Design the small gear of a robot's track drive. Distances run from the gearmotor's mounting face.

The motor shaft is 12 mm, g6, with a 4 x 4 x 20 key centred at 12.5 mm. The motor's pilot ends at 2 mm. A mounting plate with a 24.1 mm hole surrounds the shaft from 0 to 5 mm. A bearing on the shaft starts at 23.2 mm and must stay clear.

The mating gear has 42 teeth, module 1.5, 20 degrees, and lies between 11 and 19 mm, at 57 mm centres. Peak torque on the shaft is 18.5 N m, at up to 83 rpm in both directions. The gear must not creep along the shaft. It runs inside a closed hull, and mass matters. Volume: 40 a year.

The centre distance fixes 34 teeth. Peak tooth force is 18.5 / 0.0255 = 725 N, which on 8 mm of face gives about 160 MPa at the tooth root. I hob the teeth in 16MnCr5 and case harden them for wear in both directions; the bore is then ground.

The teeth are 9 mm wide, so they overlap the mating gear by 0.5 mm at each end. The hub is 21 mm across, passes inside the plate's hole and runs from 2.5 to 22.5 mm. That uses the whole key and stops 0.7 mm from the bearing. On the hub side the key presses with 18.5 / 0.006 = 3,080 N on 1.5 x 16 mm, or 128 MPa.

An M4 set screw, 7.5 mm from the motor face and so outside the plate, stops the gear creeping. Six 9 mm holes lighten the web and leave 3.4 mm under the teeth.

The model, in FreeCAD:

```python
"""Pinion. z = 0 is the hub's end, 2.5 mm from the gearmotor's mounting face, and z runs away from the motor.

MOUNT_AT, PINION_AT and GEAR_AT are stations from the robot's centre plane, where that mounting face lies at 77.
"""

import math
import FreeCAD as App
import Part
from FreeCAD import Vector


def polar(radius, degrees):
    return Vector(radius * math.cos(math.radians(degrees)), radius * math.sin(math.radians(degrees)), 0)


def on_circle(diameter, count, first=0):
    return [polar(diameter / 2, first + k * 360 / count) for k in range(count)]


EDGE = 0.3  # broken edge
GEAR_AT = 88
GEAR_W = 8
KEYWAY = {4: (2.5, 1.8), 6: (3.5, 2.8)}  # DIN 6885: depth in the shaft and in the hub
SMALL_KEY = 4
MOTOR_KEY_L = 20
MODULE = 1.5
BACKLASH = 0.1
PINION_TEETH = 34
MOTOR_SHAFT = 12
MOTOR_KEY_AT = 12.5
MOUNT_AT = 77
PINION_AT = MOUNT_AT + MOTOR_KEY_AT - MOTOR_KEY_L / 2
PINION_HUB = 21
PINION_SET_AT = 5
PINION_HOLES = on_circle(31.5, 6)  # to save weight
PINION_HOLE = 9


def turned_blank():
    """The hub and the gear's disc, bored for the motor shaft."""
    hub, bore = PINION_HUB / 2, (MOTOR_SHAFT + 0.03) / 2
    rim = MODULE * (PINION_TEETH + 2) / 2 - EDGE
    low, high = GEAR_AT - 0.5 - PINION_AT, GEAR_AT + GEAR_W + 0.5 - PINION_AT
    half_width = (high - low) / 2
    points = [
        (hub - EDGE, 0),
        (hub, EDGE),
        (hub, low),
        (rim, low),
        (rim + half_width, low + half_width),  # the 45 degree edges run on past the tooth tips
        (rim, high),
        (hub, high),
        (hub, MOTOR_KEY_L - EDGE),
        (hub - EDGE, MOTOR_KEY_L),
        (bore + EDGE, MOTOR_KEY_L),
        (bore, MOTOR_KEY_L - EDGE),
        (bore, EDGE),
        (bore + EDGE, 0),
    ]
    # drawn on -y, so that the seam falls between two teeth
    profile = [Vector(0, -r, z) for r, z in points]
    face = Part.Face(Part.makePolygon(profile + profile[:1]))
    return face.revolve(Vector(0, 0, 0), Vector(0, 0, 1), 360)


def involute_teeth(teeth):
    """A 20 degree gear with a tooth on +x."""
    pitch, pressure = MODULE * teeth / 2, math.radians(20)
    base, root, tip = pitch * math.cos(pressure), pitch - 1.25 * MODULE, pitch + MODULE

    def half(r):
        roll = math.acos(base / max(r, base))
        return math.degrees((math.pi * MODULE / 2 - BACKLASH) / (2 * pitch) + math.tan(pressure) - pressure - math.tan(roll) + roll)

    radii = (root, pitch - 0.2 * MODULE, tip)
    edges = []
    for k in range(teeth):
        at = k * 360 / teeth
        rising = [polar(r, at - half(r)) for r in radii]
        falling = [polar(r, at + half(r)) for r in radii[::-1]]
        following = polar(root, at + 360 / teeth - half(root))
        edges += [
            Part.Arc(*rising).toShape(),
            Part.LineSegment(rising[-1], falling[0]).toShape(),
            Part.Arc(*falling).toShape(),
            Part.LineSegment(falling[-1], following).toShape(),
        ]
    return Part.Face(Part.Wire(edges))


pinion = turned_blank().common(involute_teeth(PINION_TEETH).extrude(Vector(0, 0, MOTOR_KEY_L)))

key_width = SMALL_KEY + 0.04
hub_keyway = Part.makeBox(MOTOR_SHAFT / 2 + KEYWAY[SMALL_KEY][1], key_width, MOTOR_KEY_L, Vector(0, -key_width / 2, 0))
pinion = pinion.cut(hub_keyway)

for point in PINION_HOLES:
    pinion = pinion.cut(Part.makeCylinder(PINION_HOLE / 2, MOTOR_KEY_L, point))

set_hole = Part.makeCylinder(4 / 2, PINION_HUB, Vector(0, 0, PINION_SET_AT), Vector(0, 1, 0))
pinion = pinion.cut(set_hole)

result = pinion.removeSplitter()
Part.show(result)
```
